On a small robot, an upright rib on each side carries the folding neck. This part joins a rib's foot to the deck.

Datum: the part's mid-length, on the deck, at the rib's outer face.
- Deck: 4.76 thick, with 5.5 holes at −64, +10 and +68 along, 8 out from the rib. M5 x 12 screws come from below.
- Rib: 4.76 thick, with 5.5 holes at −52, −10 and +52 along, 10 above the deck. M5 x 12 screws come from the rib's far side.
- A circuit board begins 18 out from the rib.
- Load: 20 N m fore and aft, when someone pushes the head until the neck's clutch slips.
- Dry, indoors.
- The right rib's foot is the mirror image of the left one. 2,000 a year in all.

The part has to hold threads in two directions at right angles, and a plain block does that. It is sawn from 6061-T6 flat bar, 16 wide, 20 high and 160 long, then drilled and tapped in a jig.

The 16 width stays 2 clear of the board and puts the deck screws in the middle of the bar. The 20 height puts the rib's screws at mid-height.

The 20 N m acts over the 132 between the outer deck screws, so it pulls one of them with about 150 N, which is little for M5. Their threads are blind and 9 deep; the screws enter 7.2.

The cross threads run right through the bar. A screw can therefore enter from either face, and the same bar serves the left and the right rib. The nearest upright and cross holes are 12 apart along the bar, so they do not meet.

The part in FreeCAD (millimetres):

```python
"""Foot bar. The origin is on the deck at mid-length, in the middle of the bar's width: 8 out from the rib's outer face. y runs along the bar."""

import FreeCAD as App
import Part
from FreeCAD import Vector

FOOT_BAR = (16, 160, 20)
FOOT_DOWN = (-64, 10, 68)
FOOT_ACROSS = (-52, -10, 52)
PITCHES = {3: 0.5, 4: 0.7, 5: 0.8, 6: 1}


def drilled(at, along, d, depth):
    """A hole from a point inward, ending in the drill's point."""
    hole = Part.makeCylinder(d / 2, depth, at, along)
    point = Part.makeCone(d / 2, 0, 0.3 * d, at + along * depth, along)
    return hole.fuse(point).removeSplitter()


def tapped(at, along, m, depth):
    """A blind thread with its longer core hole."""
    pitch = PITCHES[m]
    core = drilled(at, along, m - pitch, depth + 3 * pitch)
    thread = Part.makeCylinder(m / 2, depth, at, along)
    return core.fuse(thread).removeSplitter()


BLIND = {3: 8, 4: 9, 5: 9, 6: 13}  # thread depth of blind holes

bar = Part.makeBox(*FOOT_BAR, Vector(-FOOT_BAR[0] / 2, -FOOT_BAR[1] / 2, 0))
holes = [tapped(Vector(0, y, 0), Vector(0, 0, 1), 5, BLIND[5]) for y in FOOT_DOWN]
holes += [
    Part.makeCylinder(2.5, FOOT_BAR[0], Vector(-FOOT_BAR[0] / 2, y, FOOT_BAR[2] / 2), Vector(1, 0, 0))
    for y in FOOT_ACROSS
]

result = bar.cut(holes).removeSplitter()
Part.show(result)
```
